This is the lower half of a meat grinder's pusher. It presses meat down a feed neck towards a turning auger, and must never touch it.

Measured down from the top face of a steel guard:
- The guard has a 51 mm hole, which the ram passes through.
- The auger's flights turn 158 mm below. The ram's axis leans by 3 degrees from square to the auger.
- The tip must stop between 3 and 25 mm short of the flights.
- Above the guard sits a hollow grip with a seat 57 mm across and 3 mm deep on its underside. Ram and grip are joined for good and must be tight.
- Push 200 N.
- Food contact, hot alkaline washing, drops on tiles.
- 3,000 a year.

How far the ram reaches is a safety matter, so its stop is part of the moulding: a flange 57.8 mm across that cannot pass the 51 mm hole. Below it the ram is 148 mm long. The lean brings one edge of the tip about 1 mm lower, which leaves 9 mm to the flights.

It is injection moulded in polypropylene, which is tough, safe with food and unharmed by detergent. The body tapers from 50 mm under the flange to 44 at the tip. That gives the mould its draft and makes the tip easy to enter, while at full depth the ram nearly fills the hole.

A core from above leaves walls of 3 mm and a closed end, so nothing sinks in cooling. Under 200 N the wall carries about 0.5 MPa. The flange, 3 mm thick with a slightly tapered edge, is to be shear welded into the grip's seat, which shuts the hollow. At the seat's own 57 mm it would have no overlap to melt, and the joint would leak. So it is moulded 0.4 mm a side larger, 57.8 mm across, except for its top 0.6 mm, which is 56.7 to lead it into the seat. The tip's edge is rounded to 5 mm.

The part in OpenSCAD (millimetres):

```openscad
// Pusher ram.

$fn = 96;
eps = 0.01;

PUSHER_COLLAR = 63;
RAM_L = 148;
RAM_TOP = 50;
RAM_TIP = 44;
PUSHER_WALL = 3;

RAM_FLANGE = PUSHER_COLLAR - 2 * PUSHER_WALL;
// a side, to melt as the flange is welded into the collar; its top enters freely
WELD_OVERLAP = 0.4;
WELD_LEAD = 0.6;
// corners (diameter, z)
WELD_EDGE = [
    [RAM_FLANGE + 2 * WELD_OVERLAP, 0],
    [RAM_FLANGE + 2 * WELD_OVERLAP - 0.2, PUSHER_WALL - WELD_LEAD],
    [RAM_FLANGE - 0.3, PUSHER_WALL - WELD_LEAD],
    [RAM_FLANGE - 0.3, PUSHER_WALL]
];

ROOM_FILLET = 2;  // floor of the room
TIP_FILLET = 5;   // tip

// Half profile of a taper RAM_L long, standing on its rounded tip.
// It is drawn at twice the length, so that only the tip's corner is rounded.
module taper(tip, top, fillet) {
    far = top - tip / 2;
    intersection() {
        offset(r = fillet) offset(delta = -fillet)
            polygon([
                [-tip / 2, 0], [tip / 2, 0],
                [far, 2 * RAM_L], [-far, 2 * RAM_L]
            ]);
        square([top, RAM_L + eps]);
    }
}

module flange() {
    polygon([
        [0, 0],
        for (p = WELD_EDGE) [p[0] / 2, p[1]],
        [0, PUSHER_WALL]
    ]);
}

rotate_extrude()
    difference() {
        union() {
            translate([0, -RAM_L])
                taper(RAM_TIP, RAM_TOP, TIP_FILLET);
            flange();
        }
        translate([0, PUSHER_WALL - RAM_L])
            taper(RAM_TIP - 2 * PUSHER_WALL, RAM_TOP - 2 * PUSHER_WALL, ROOM_FILLET);
    }
```
